Middle section of a micro servo's case; it carries motor, potentiometer and gear pin. Datum: body centre, upper joint z = 0, x along the body.

- Upper cover: 22.5 x 12 outside, 20.3 x 9.8 inside. Lower cover: joint at z = -10, lip 21.4 x 10.9, 0.45 high.
- Panel cut-out: 23.3 x 12.5.
- Motor at x = -6.2, shaft up: 10 diameter, 8 over flats along x, 12 long; nose 3 x 0.8; 1.05 mN m.
- Steel pin, 1.2, at x = -0.7, foot at z = -2.6. A 9.4 wheel turns on it, underside z = -0.15.
- Potentiometer at x = 5.3: 9 square with the two corners farthest from the motor cut off by 3, shaft 1.4, ears 2.2 wide at y = ±4.25 with barbs 1.4 above its body, 1.0 pegs at x = 1.7, y = ±3.4.
- A gear round that shaft, underside z = 0.75, brings down 30 N.
- Four 1.2 screws at (±9.75, ±4.5).
- Three 1.1 cores leave at the motor end on a floor at z = -15.45, through a notch in the lower cover's wall, 3.6 wide at the floor and widening upward by 3° a side; grip them.
- 2,000,000 a year.

Everything here hangs on one deck, so I mould deck and walls together in ABS, cored from below. The cavity forms the deck's fitted bores, which keeps their centres true to each other.

The ears' barbs make it 1.35 thick. A well 0.3 deep sinks the first wheel, with a small pad under its hub. The pin's seat is 1.19, tight on the 1.2 pin, and blind, in a boss below the deck. The nose gets a 3.02 bore and the potentiometer's shaft 1.43.

A saddle round that shaft rises to z = 0.75 and takes the 30 N, so the potentiometer doesn't. Two windows catch its ears; 0.97 holes grip its pegs against turning.

Four ribs, crushed by 0.03 on the motor's flats, hold its reaction torque; one pair stands on a partition. Lips fit inside the upper cover and a step takes the lower one's lip. A tongue at the motor end reaches down and squeezes the cores by 0.25.

The part in FreeCAD (millimetres):

```python
"""Middle case. Here z = 0 is the underside of the servo's case; the brief's datum, the upper joint, lies at z = 16.5."""

import math
import FreeCAD as App
import Part
from FreeCAD import Vector

LENGTH = 22.5
WIDTH = 12
EDGE_R = 0.5
TAB_Z = 16.5
DRAFT = 0.5  # the walls lean in from the lower seam
SEAM_Z, DECK_Z = 6.5, TAB_Z  # seams between the three mouldings
WALL = 1.1
TRAY_WALL = 1.05
FLOOR = 1.05
DECK_T = 1.35
INSIDE_R, ROOT_R = 0.3, 0.25  # inside corners, and where walls meet the deck
FIT, SEAT_PLAY = 0.1, 0.05  # play a side at the lower lip; at the deck's lips, round the motor and under the snap barbs
PRESS = 0.01
SLIDE_FIT = 0.02
CRUSH = 0.03  # by which ribs and pegs are flattened when their part goes in
FINE_LEAD_IN = 0.1
LIP_T = 0.4
LIP_H = 0.45
DECK_LIP_T, DECK_LIP_H, SIDE_LIP_X, SIDE_LIP_L = 0.9, 0.55, -6.3, 3.2  # lips that locate the top cover
PARTITION_T, PARTITION_H = 1.1, 5  # wall between motor and potentiometer
MOTOR_RIB_R, MOTOR_RIB_L, MOTOR_RIB_PITCH = 0.3, 3, 4.4  # crush ribs on the motor's flats
PIN_BOSS_D, PIN_PAD_D = 2.8, 2.2
WELL_D, WELL_DEPTH = 9.7, 0.3  # the first wheel is sunk into the deck
SADDLE_D = 3.6  # bearing boss of the potentiometer's shaft, and thrust pad under the second gear
SCREW_X, SCREW_Y = 9.75, 4.5
SCREW_HOLE_D = 1.35
TOP_POST_R, POST_R = 1.5, 1.75  # corner posts round the screws
CENTRES = [5.5, 6, 6, 6]
WHEEL_FACES = [0.7, 0.9, 2.4, 3.6]
PAD_H = 0.15
WHEEL_GAP = 0.2
BORE_PLAY = 0.03  # across; gear bores and the deck's bearing are moulded on ground core pins
PIN_D = 1.2
PIN_Z = 13.9
OUTPUT_X = 5.3
MOTOR_D = 10
MOTOR_FLATS = 8
NOSE_D = 3
POT_SIZE = 9
POT_SHAFT_D = 1.4
EAR_W = 2.2
EAR_T = 0.5
EAR_PLAY = 0.15
BARB = 0.35
PEG_D = 1
PEG_X = -3.6
PEG_Y = 3.4
CORE_D, LEAD_PINCH, NOTCH_W, NOTCH_DRAFT = 1.1, 0.25, 3.6, 3
SLOPE = math.tan(math.radians(DRAFT))
PIN_X = OUTPUT_X - CENTRES[3]
MOTOR_X = PIN_X - CENTRES[0]
UNDER_DECK = DECK_Z - DECK_T
WELL_Z = DECK_Z - WELL_DEPTH
WHEEL_Z = [WELL_Z + PAD_H + k * WHEEL_GAP + sum(WHEEL_FACES[:k]) for k in range(4)]
SCREWS = [(sx * SCREW_X, sy * SCREW_Y) for sx in (1, -1) for sy in (1, -1)]
PEGS = [(PEG_X, side * PEG_Y) for side in (1, -1)]
DECK_HOLES = [(MOTOR_X, 0, NOSE_D + SLIDE_FIT), (OUTPUT_X, 0, POT_SHAFT_D + BORE_PLAY), *((OUTPUT_X + x, y, PEG_D - CRUSH) for x, y in PEGS)]
WINDOW_SIZE = (EAR_W + EAR_PLAY, EAR_T + BARB + FIT)
WINDOWS = [(OUTPUT_X, side * (POT_SIZE / 2 - EAR_T - SEAT_PLAY + WINDOW_SIZE[1] / 2)) for side in (1, -1)]


def above(z):
    """A plane at height z that looks up."""
    return App.Placement(Vector(0, 0, z), App.Rotation())


def below(z):
    """A plane at height z that looks down."""
    return App.Placement(Vector(0, 0, z), App.Rotation(Vector(1, 0, 0), 180))


def case_size(z, inset=0):
    """Length and width of the case at height z; it is widest at the lower seam."""
    grow = 2 * (SLOPE * (TAB_Z - SEAM_Z - abs(z - SEAM_Z)) - inset)
    return LENGTH + grow, WIDTH + grow


def polygon_face(points):
    """A flat face inside these corners."""
    return Part.Face(Part.makePolygon(points + points[:1]))


def cross_prism(outline):
    """A prism over the full width of the case, from its outline in x and z."""
    return polygon_face([Vector(x, -WIDTH / 2, z) for x, z in outline]).extrude(Vector(0, WIDTH, 0))


def turned(outline):
    """A solid turned about the z axis, from its outline in radius and z."""
    return polygon_face([Vector(0, r, z) for r, z in outline]).revolve(Vector(0, 0, 0), Vector(0, 0, 1), 360)


def block(plane, size, height, corner_r, end_r=0):
    """A drafted block that stands on the plane, rounded at its corners and round its far end."""
    sections = []
    for z in (0, height):
        x, y = size[0] / 2 - z * SLOPE, size[1] / 2 - z * SLOPE
        sections.append(Part.makePolygon([Vector(-x, -y, z), Vector(x, -y, z), Vector(x, y, z), Vector(-x, y, z), Vector(-x, -y, z)]))
    drafted = Part.makeLoft(sections, True, True)
    drafted = drafted.makeFillet(corner_r, [e for e in drafted.Edges if 0.01 < e.CenterOfMass.z < height - 0.01])
    if end_r:
        drafted = drafted.makeFillet(end_r, [e for e in drafted.Edges if e.CenterOfMass.z > height - 0.01])
    return drafted.transformed(plane.toMatrix())


def rounded_slab(length, width, height):
    """A straight slab on z = 0, centred, with rounded corners."""
    slab = Part.makeBox(length, width, height, Vector(-length / 2, -width / 2, 0))
    return slab.makeFillet(INSIDE_R, [e for e in slab.Edges if abs(e.CenterOfMass.z - height / 2) < 0.01])


def room(mouth, end, wall, post_r, posts, post_h):
    """The room inside the walls, from its mouth to its end, less a post in the corner at each of these screws."""
    inward, outward = (above, below) if end > mouth else (below, above)
    reach = post_r + post_h * SLOPE
    space = block(inward(mouth), case_size(mouth, wall), abs(end - mouth), INSIDE_R, ROOT_R)
    for x, y in posts:
        post = block(outward(end), (4 * reach, 4 * reach), post_h, post_r)
        space = space.cut(post.translated(Vector(x + math.copysign(reach, x), y + math.copysign(reach, y), 0)))
    return space


def bore(d, depth, lead_in):
    """The room of a hole from z = 0 upward, with a chamfer at its mouth."""
    return turned([(0, 0), (d / 2 + lead_in, 0), (d / 2, lead_in), (d / 2, depth), (0, depth)])


def crush_rib(r, length):
    """A round rib that hangs down from z = 0 and runs out in a lead-in over its last third."""
    return turned([(0, 0), (0, -length), (r / 10, -length), (r, -2 * length / 3), (r, 0)])


def lead_notch(z, play=0):
    """The section of the lead's notch in the end wall, from height z to the top of the lip, on a plane just inside that wall."""
    top = SEAM_Z + LIP_H + FIT
    half = [NOTCH_W / 2 - play + (h - FLOOR) * math.tan(math.radians(NOTCH_DRAFT)) for h in (z, top)]
    x = -LENGTH / 2 + 2 * WALL
    return polygon_face([Vector(x, -half[0], z), Vector(x, half[0], z), Vector(x, half[1], top), Vector(x, -half[1], top)])


# Shell with the gear deck on top, and screw posts beside the potentiometer
case = block(above(SEAM_Z), case_size(SEAM_Z), DECK_Z - SEAM_Z, EDGE_R)
case = case.cut(room(SEAM_Z, UNDER_DECK, WALL, POST_R, SCREWS[:2], UNDER_DECK - SEAM_Z))

# Pocket for the motor
pocket = SEAT_PLAY + (UNDER_DECK - SEAM_Z) * SLOPE
can = Part.makeCone(MOTOR_D / 2 + pocket, MOTOR_D / 2 + SEAT_PLAY, UNDER_DECK - SEAM_Z, Vector(MOTOR_X, 0, SEAM_Z))
flats = cross_prism([
    (MOTOR_X - MOTOR_FLATS / 2 - pocket, SEAM_Z),
    (MOTOR_X + MOTOR_FLATS / 2 + pocket, SEAM_Z),
    (MOTOR_X + MOTOR_FLATS / 2 + SEAT_PLAY, UNDER_DECK),
    (MOTOR_X - MOTOR_FLATS / 2 - SEAT_PLAY, UNDER_DECK),
])
case = case.cut(can.common(flats))

# Step for the bottom cover's lip
step = rounded_slab(*case_size(SEAM_Z, TRAY_WALL - LIP_T - FIT), LIP_H + FIT)
case = case.cut(step.translated(Vector(0, 0, SEAM_Z)))

# Tongue that closes the notch and pinches the lead
tongue = lead_notch(FLOOR + CORE_D - LEAD_PINCH, FIT).extrude(Vector(-3 * WALL, 0, 0))
outer = [(-case_size(z)[0] / 2, z) for z in (0, SEAM_Z, DECK_Z)]
inner = [(MOTOR_X - MOTOR_FLATS / 2 - pocket + (z - SEAM_Z) * SLOPE, z) for z in (DECK_Z, 0)]
case = case.fuse(tongue.common(cross_prism(outer + inner))).removeSplitter()

# Partition against the motor's flat, and ribs that grip both flats
partition = block(below(UNDER_DECK), (PARTITION_T, WIDTH - WALL), PARTITION_H, FINE_LEAD_IN)
case = case.fuse(partition.translated(Vector(MOTOR_X + MOTOR_FLATS / 2 + FIT + PARTITION_T / 2, 0, 0)))
rib = crush_rib(MOTOR_RIB_R, MOTOR_RIB_L)
rib_x = MOTOR_FLATS / 2 + MOTOR_RIB_R - CRUSH
for sx in (1, -1):
    for sy in (1, -1):
        case = case.fuse(rib.translated(Vector(MOTOR_X + sx * rib_x, sy * MOTOR_RIB_PITCH / 2, UNDER_DECK)))

# Lips inside the top cover
length, width = case_size(DECK_Z, WALL + SEAT_PLAY + DECK_LIP_T / 2)
end_lip = (DECK_LIP_T, 2 * (SCREW_Y - TOP_POST_R - FIT))
side_lip = (SIDE_LIP_L, DECK_LIP_T)
for x, y, size in [
    (length / 2, 0, end_lip),
    (-length / 2, 0, end_lip),
    (SIDE_LIP_X, width / 2, side_lip),
    (SIDE_LIP_X, -width / 2, side_lip),
]:
    lip = rounded_slab(*size, DECK_LIP_H)
    lip = lip.makeChamfer(FINE_LEAD_IN, [e for e in lip.Edges if e.CenterOfMass.z > DECK_LIP_H - 0.01])
    case = case.fuse(lip.translated(Vector(x, y, DECK_Z)))

# Saddle: a push on the output ends here, not in the potentiometer. The first wheel's well cuts it back
case = case.fuse(Part.makeCylinder(SADDLE_D / 2, WHEEL_Z[1] - DECK_Z, Vector(OUTPUT_X, 0, DECK_Z)))
case = case.cut(Part.makeCylinder(WELL_D / 2, WHEEL_Z[1] - WELL_Z, Vector(PIN_X, 0, WELL_Z)))

# The gear pin's pad, boss and seat
case = case.fuse(Part.makeCylinder(PIN_PAD_D / 2, PAD_H, Vector(PIN_X, 0, WELL_Z)))
boss_h = UNDER_DECK - PIN_Z + WALL
case = case.fuse(Part.makeCylinder(PIN_BOSS_D / 2, boss_h, Vector(PIN_X, 0, UNDER_DECK - boss_h))).removeSplitter()
seat = bore(PIN_D - PRESS, WHEEL_Z[0] - PIN_Z, 2 * FINE_LEAD_IN).transformed(below(WHEEL_Z[0]).toMatrix())
case = case.cut(seat.translated(Vector(PIN_X, 0, 0)))

# Motor nose; the potentiometer's shaft, pegs and ears; screw ways
for x, y, d in DECK_HOLES:
    case = case.cut(bore(d, WHEEL_Z[1] - UNDER_DECK, 2 * FINE_LEAD_IN).translated(Vector(x, y, UNDER_DECK)))
for x, y in WINDOWS:
    corner = Vector(x - WINDOW_SIZE[0] / 2, y - WINDOW_SIZE[1] / 2, UNDER_DECK - ROOT_R)
    case = case.cut(Part.makeBox(*WINDOW_SIZE, DECK_T + ROOT_R, corner))
for x, y in SCREWS:
    case = case.cut(Part.makeCone(SCREW_HOLE_D / 2 + (DECK_Z - SEAM_Z) * SLOPE, SCREW_HOLE_D / 2, DECK_Z - SEAM_Z, Vector(x, y, SEAM_Z)))

result = case.removeSplitter()
Part.show(result)
```
